- Job: close the lower end of a cabinet post and pass its load to a levelling foot.
- Above: a welded steel post, 40 x 40 mm outside, 2 mm wall, 3 mm outer corner radius.
- Below: an M12 stud on the post's axis, turned to set the height, then locked by a nut 18 mm across flats against the underside.
- The stud may stand up inside the post.
- Load: 660 N along the stud when two of the four feet carry the machine.
- It is painted together with the frame, and stands indoors.
- Quantity: 80 a year.

This plate is a nut with a welding edge. It takes the post's own outline, 40 x 40 mm with 3 mm corners, so it sits flush and can be welded all round.

The thickness follows the thread. At 10 mm, an M12 thread has over five turns, and 660 N on its core cylinder of π x 10.1 x 10 = 317 mm² gives about 2 MPa. The hole goes right through, so the stud can rise into the hollow post as the foot is adjusted.

S235 matches the post for welding. The outline is cut by laser; the hole is then drilled and tapped, since a laser-cut edge is a poor start for a thread. The underside stays plain, as a seat for the lock nut.

The part in FreeCAD (millimetres):

```python
"""Foot plate."""

import FreeCAD as App
import Part
from FreeCAD import Vector

TUBE = 40
TUBE_R = 3
FOOT_PLATE_T = 10


def disc(d, z0, z1):
    return Part.makeCylinder(d / 2, z1 - z0, Vector(0, 0, z0))


def slab(w, h, r, z0, z1):
    box = Part.makeBox(w, h, z1 - z0, Vector(-w / 2, -h / 2, z0))
    # the four upright corner edges
    corners = [
        e for e in box.Edges
        if abs(abs(e.CenterOfMass.x) - w / 2) < 1e-6
        and abs(abs(e.CenterOfMass.y) - h / 2) < 1e-6
    ]
    return box.makeFillet(r, corners)


thickness = FOOT_PLATE_T
thread = 12

pad = slab(TUBE, TUBE, TUBE_R, 0, thickness)
pad = pad.cut(disc(thread, 0, thickness))

result = pad
Part.show(result)
```
